Where a UV lamp tower passes through a robot's deck, the 220 mm hole must be covered against settling mist. 100 a year.

Datum: the tower's axis at the deck's top; angles from the rear.

- The tower's core is a prism with nine faces, 58 mm from the axis: one straight in front, and one behind each lamp. Its corners are rounded to 3 mm.
- Eight lamps stand at radius 91 mm, at ±19.3, ±57.9, ±96.4 and ±135 degrees. Each passes a 27 mm hole, plugged by a silicone boot whose 34 mm rim must lie flat.
- Four M3 spacers end 21.6 mm above the deck, at radius 97 mm, at ±38.6 and ±115.7 degrees. The cover rests on them.
- Silicone edge trims, 2 mm thick, will seal it to deck and core, slightly squeezed.

It is lowered over the core from above. The lamps shine on it from close by, and disinfectant drips on it.

It is a shallow lid with a flat top, which suits vacuum forming on a simple tool. I use ASA, which stands weather and light better than ABS, and paint it white, because the lamps are so near. The wall is 2.5 mm.

The rim is 232 mm across, so it overlaps the deck's hole by 6 mm all round. It stops 1.6 mm above the deck, which squeezes the 2 mm trim by 0.4 mm. The side leans 4 degrees to leave the tool.

The top edge has a 6 mm radius. That leaves the top flat out to a radius of about 108 mm, just what the boots' rims need: 91 + 17.

The middle opening follows the core's nine faces with 1.5 mm of gap for its trim. A round opening would leave wide gaps at the faces. It is cut after forming, as are the lamp holes. Four 4 mm holes give the M3 screws some play.

The part in CadQuery (millimetres):

```python
"""Foot cover, about the tower's axis: its rim lies on z = 0, which is 1.6 mm above the deck's top, and +Y is the rear."""

import math
import cadquery as cq

PLATE_T = 4.76
DECK_WALL = 3.2
COVER_EDGE_R = 6
DECK_Z = 281
DECK_SPACER_L = 20
UPPER_TOP = DECK_Z - DECK_WALL - DECK_SPACER_L
LAMPS = 8
LAMP_R = 91
LAMP_HOLE = 27
LAMP_ARC = 270  # the lamps stand round the back and sides; the core's front face has none
CORE_R = 58
CORE_Z = UPPER_TOP + PLATE_T
FOOT_SPACER_R = 97
FOOT_SPACER_L = 40
FOOT_COVER_D, FOOT_COVER_WALL, FOOT_COVER_DRAFT, FOOT_COVER_GAP = 232, 2.5, 4, 1.6
CORE_GAP = 1.5
FOOT_COVER_TOP = CORE_Z + FOOT_SPACER_L + FOOT_COVER_WALL


def polar(radius, angle):
    return radius * math.cos(math.radians(angle)), radius * math.sin(math.radians(angle))


def core_outline(radius):
    """The tower's core, with a face behind each lamp and one in front, at that distance from the axis."""
    points = [polar(radius / math.cos(math.radians(corner - face)), corner) for face, corner in zip(FACE_ANGLES, CORNER_ANGLES)]
    return cq.Workplane("XY").polyline(points).close()


LAMP_ANGLES = [90 + LAMP_ARC * (k / (LAMPS - 1) - 0.5) for k in range(LAMPS)]
LAMP_AT = [polar(LAMP_R, angle) for angle in LAMP_ANGLES]
FACE_ANGLES = [-90, *LAMP_ANGLES, 270]
CORNER_ANGLES = [(a + b) / 2 for a, b in zip(FACE_ANGLES, FACE_ANGLES[1:])]
PAIR_ANGLES = CORNER_ANGLES[1::2]
FOOT_SPACERS = [polar(FOOT_SPACER_R, angle) for angle in PAIR_ANGLES]


def foot_cover_body(wall=0):
    return (
        cq.Workplane("XY")
        .circle(FOOT_COVER_D / 2 - wall)
        .extrude(FOOT_COVER_TOP - DECK_Z - FOOT_COVER_GAP - wall, taper=FOOT_COVER_DRAFT)
        .edges(">Z")
        .fillet(COVER_EDGE_R - wall)
    )


def core_opening(gap=CORE_GAP):
    return core_outline(CORE_R + gap).extrude(FOOT_SPACER_L).edges("|Z").fillet(3 + gap)


cover = (
    foot_cover_body()
    .cut(foot_cover_body(FOOT_COVER_WALL))
    .cut(core_opening())
    .cut(cq.Workplane("XY").pushPoints(LAMP_AT).circle(LAMP_HOLE / 2).extrude(FOOT_SPACER_L))
    .cut(cq.Workplane("XY").pushPoints(FOOT_SPACERS).circle(2).extrude(FOOT_SPACER_L))
)

result = cover
```
